At each end of a vertical belt-driven slide, a housing holds the belt pulley on the end of an aluminium profile; 48 are needed a year, for a damp cellar. With y measured from the profile's back and z outward from its end face, the pulley's axis crosses at y = 47; the pulley is 65.6 mm over its teeth with a hub 48 mm long, and its belt, 40 mm wide with a 1.6 mm back, runs in at both sides of it. The profile has M6 threads at y = 25, 16 mm either side of centre; two bearing covers face each other 52 mm apart, each with a 77.94 mm spigot 2 mm long and 5.5 mm holes on an 83 (y) × 88 mm (z) rectangle round the axis; and a 50 × 22 × 45 mm buffer with a 9 mm long M6 stud sits on the inner face at y = 61. From y = 30 to its front at y = 85 the profile, 80 mm wide, has only its two side walls, 57 mm apart; the covers, 14 mm thick, end flush with the housing's inner face and stand on these walls. The belt pulls the axis toward the profile with up to 3.2 kN; a carriage that runs into the buffer pushes the other way with about 2 kN.

The belt presses this housing and its covers onto the profile, so it needs only two M6 screws to keep it in place. Their heads sit on 9 mm of metal at the bottom of deep counterbores, reached through the housing before the pulley goes in. The housing itself touches the profile only up to y = 30, and the belt, 17 mm further out, would tip it; the covers on the side walls stop that, so their ends must lie flush with the housing's. A blow on the buffer lifts the housing about its back edge: even without the belt that puts 2 × 61 / 25 = 4.9 kN on the two screws, 2.4 kN each, and an M6 in A2-70 yields at 9 kN.

It is milled from a 6061 block, 52 × 94 × 102 mm. One 78 mm cross bore takes both covers' spigots, so the two bearings line up from a single cut. The bore leaves 4.6 mm round the belt on the pulley. Beside it the walls are 8 mm thick. Each spigot presses on the bore with at most half the belt's load, over the 1 mm or so that the lead-ins leave: 1,600 / (78 × 1) = 21 MPa.

Two windows, 45 × 9 mm, let the belt's runs in with 2.5 mm to spare at each edge. The buffer's thread is blind and stops short of the bore. Each side face has four M5 threads, 12 mm deep.

The part in CadQuery (millimetres):

```python
"""Lift end housing."""

import cadquery as cq

PITCH = {5: 0.8, 6: 1.0}  # ISO metric coarse threads
CLEAR = {6: 6.6}  # clearance holes
COUNTERBORE = {6: 11}
LEAD_IN = 0.5

axis = 47  # the pulleys' axis, from the back
port = (16, 25)
port_m = 6
w, length = 52, 102
bore = 78
window = (45, 28.5, 37.5, 36)
window_r = 4.2
seat = 9
cover_m = 5
cover_holes = (83, 88)
buffer_y = 61
buffer_m = 6
buffer_stud = 9


def tapped(workplane, m, depth):
    """Cuts blind threads at the points. Under a blind thread the tap drill goes three pitches on."""
    return workplane.cboreHole(round(m - PITCH[m], 1), m, depth, depth + 3 * PITCH[m])


def housing_windows():
    """Where the belt's two runs come in."""
    sketch = (
        cq.Sketch()
        .rarray(1, window[1] + window[2], 1, 2)
        .rect(window[0], window[2] - window[1])
        .reset()
        .vertices()
        .fillet(window_r)
    )
    return cq.Workplane("XY", origin=(0, axis, 0)).placeSketch(sketch).extrude(window[3])


def make_end_housing():
    housing = (
        cq.Workplane("XY")
        .box(w, 2 * axis, length, centered=(True, False, False))
        .edges("|X")
        .fillet(1)
        .faces(">X")
        .workplane(origin=(0, axis, length / 2))
        .hole(bore)
        .edges(cq.selectors.RadiusNthSelector(-1))
        .chamfer(LEAD_IN)
        .cut(housing_windows())
    )
    housing = (
        housing.faces(">Z")
        .workplane(origin=(0, port[1], 0))
        .pushPoints([(-port[0], 0), (port[0], 0)])
        .cboreHole(CLEAR[port_m], COUNTERBORE[port_m], length - seat)
    )
    housing = tapped(housing.faces("<Z").workplane(origin=(0, buffer_y, 0)), buffer_m, buffer_stud + 1)
    for side in ("<X", ">X"):
        corners = (
            housing.faces(side)
            .workplane(origin=(0, axis, length / 2))
            .rect(*cover_holes, forConstruction=True)
            .vertices()
        )
        housing = tapped(corners, cover_m, 2 * cover_m + 2)
    return housing


result = make_end_housing()
```
